This part houses the hand shut-off valve at the inlet of a panel gas line for dry inert gas at up to 17.2 bar, with no burst at 52 bar; 1,200 are needed a year, for indoor use, and gas-side metal may be no rougher than 0.3 µm Ra. Measured from the flow axis, it meets tubes of 12.7 mm outside and 10.2 mm bore end on at 22.5 mm to either side, where the welding head clamps on 6.5 mm of plain tube, and it rests on a plate 16 mm below, drilled for four #10-32 screws on a 25.4 mm circle. A plastic seat, 11 mm across with a 7 mm bore and a sloped shoulder, takes 750 N of closing force and must be spared if a hand shuts too hard; round it, 22 mm up, lie the rims of two 25.8 mm diaphragm foils, held by 10 kN from a 26 mm bonnet under an M30 × 1 nut.

Gas has to rise through the seat and leave outside it, using only straight holes that can be cleaned and polished. 316L bar has no casting pores and welds to the tubes; it is turned, milled, cross drilled and electropolished.

A 7 mm hole feeds the seat from below. A 5 mm hole, 8.9 mm off centre, drains the trough round the seat to the outlet, with 2.9 mm of metal between the two. Each stub keeps the tube's 10.2 mm bore for 7.5 mm, so equal 1.25 mm walls meet at the weld.

The seat's pocket has a 0.75 mm wall. Its top 0.7 mm is folded in over the seat's shoulder, which holds the seat without a thread in the gas, and the folded metal stops an overtightened valve.

The foot reaches down 16 mm to the plate. Its screw holes are blind and end below the gas passages.

The part in OpenSCAD (millimetres):

```openscad
// Inlet valve body.

$fn = 96;
eps = 0.01;

TUBE = 12.7;
BORE = 10.2;
DRILL_POINT = 140;
MOUNT_D = 4.83;
MOUNT_CORE = 4.1;
MOUNT_TAPPED = 6;
MOUNT_DRILLED = 8.5;
LINE_Z = 16;
STUB = 6.5;  // plain tube on each side of an orbital weld, for the head's clamps
V_SQUARE = 32;
V_CORNERS = 39.5;
V_BASE_D = 31.5;
V_BASE_EDGE = 2;
V_SHOULDER = 9.5;
V_HOLE_CIRCLE = 25.4;
V_FOOT = 28;  // side of the square foot that rests on the plate
V_FOOT_H = 5;
V_THREAD = 30;
V_THREAD_EDGE = 0.7;
V_NECK_Z = 12;
V_THREAD_Z = 15;
V_TOP = 24;
V_LIP_Z = 22;
V_LIP_D = 26;
V_ROOM_D = 23;
V_TROUGH_Z = 19;
V_BOSS_D = 12.5;
V_BORE = 7;
V_OUT_D = 5;
V_OUT_X = 8.9;
V_SEAT_D = 11;
V_NOSE_D = 10.3;
CRIMP_H = 0.7;
V_END = V_SQUARE / 2 + STUB;

base = -LINE_Z;
root = V_LIP_Z - CRIMP_H;
fold = V_SEAT_D - V_NOSE_D;

// Half section of a round piece, from [diameter, height] corners.
module half_section(corners) {
    polygon([for (c = corners) [c[0] / 2, c[1]]]);
}

// A blind hole along +z that ends in the drill's point.
module drill(d, depth) {
    point = d / 2 / tan(DRILL_POINT / 2);
    rotate_extrude()
        half_section([[0, -eps], [d, -eps], [d, depth], [0, depth + point]]);
}

module square_block(side, z0, z1) {
    translate([-side / 2, -side / 2, z0])
        cube([side, side, z1 - z0]);
}

module outside() {
    intersection() {
        rotate_extrude()
            half_section([
                [0, base], [V_BASE_D, base],
                [V_CORNERS, base + V_BASE_EDGE], [V_CORNERS, V_SHOULDER],
                [V_BASE_D, V_NECK_Z],
                [V_THREAD - 1.6, V_NECK_Z], [V_THREAD - 1.6, V_THREAD_Z],  // thread relief
                [V_THREAD, V_THREAD_Z], [V_THREAD, V_TOP - V_THREAD_EDGE],
                [V_THREAD - 2 * V_THREAD_EDGE, V_TOP], [0, V_TOP]
            ]);
        union() {
            square_block(V_FOOT, base - 1, 0);
            square_block(V_SQUARE, base + V_FOOT_H, V_TOP + 1);
        }
    }
    // weld stubs
    rotate([0, 90, 0])
        cylinder(d = TUBE, h = 2 * V_END, center = true);
}

module room() {
    rotate_extrude()
        difference() {
            half_section([
                [0, V_TROUGH_Z], [V_ROOM_D, V_TROUGH_Z], [V_ROOM_D, V_LIP_Z],
                [V_LIP_D + 0.1, V_LIP_Z], [V_LIP_D + 0.1, V_TOP + eps], [0, V_TOP + eps]
            ]);
            // the wall round the seat, which stops a hand that shuts too hard
            half_section([
                [V_SEAT_D, V_TROUGH_Z - eps], [V_BOSS_D, V_TROUGH_Z - eps],
                [V_BOSS_D, root], [V_BOSS_D - fold, V_LIP_Z],
                [V_NOSE_D, V_LIP_Z], [V_SEAT_D, root]
            ]);
        }
}

// The inlet rises through the seat, the outlet drains the trough.
module valve_passages() {
    translate([0, 0, V_TOP])
        rotate([180, 0, 0])
            drill(V_BORE, V_TOP + V_BORE / 2 + 0.5);
    translate([V_OUT_X, 0, V_TROUGH_Z])
        rotate([180, 0, 0])
            drill(V_OUT_D, V_TROUGH_Z + 0.5);
    translate([-V_END, 0, 0])
        rotate([0, 90, 0]) {
            drill(V_BORE, V_END - 1);
            drill(BORE, STUB + 1);
        }
    translate([V_END, 0, 0])
        rotate([0, -90, 0]) {
            drill(V_BORE, V_END - V_OUT_X + 1);
            drill(BORE, STUB + 1);
        }
}

module base_holes() {
    for (a = [45 : 90 : 315])
        rotate(a)
            translate([V_HOLE_CIRCLE / 2, 0, base]) {
                drill(MOUNT_CORE, MOUNT_DRILLED);
                translate([0, 0, -eps])
                    cylinder(d = MOUNT_D, h = MOUNT_TAPPED + eps);
            }
}

difference() {
    outside();
    room();
    valve_passages();
    base_holes();
}
```
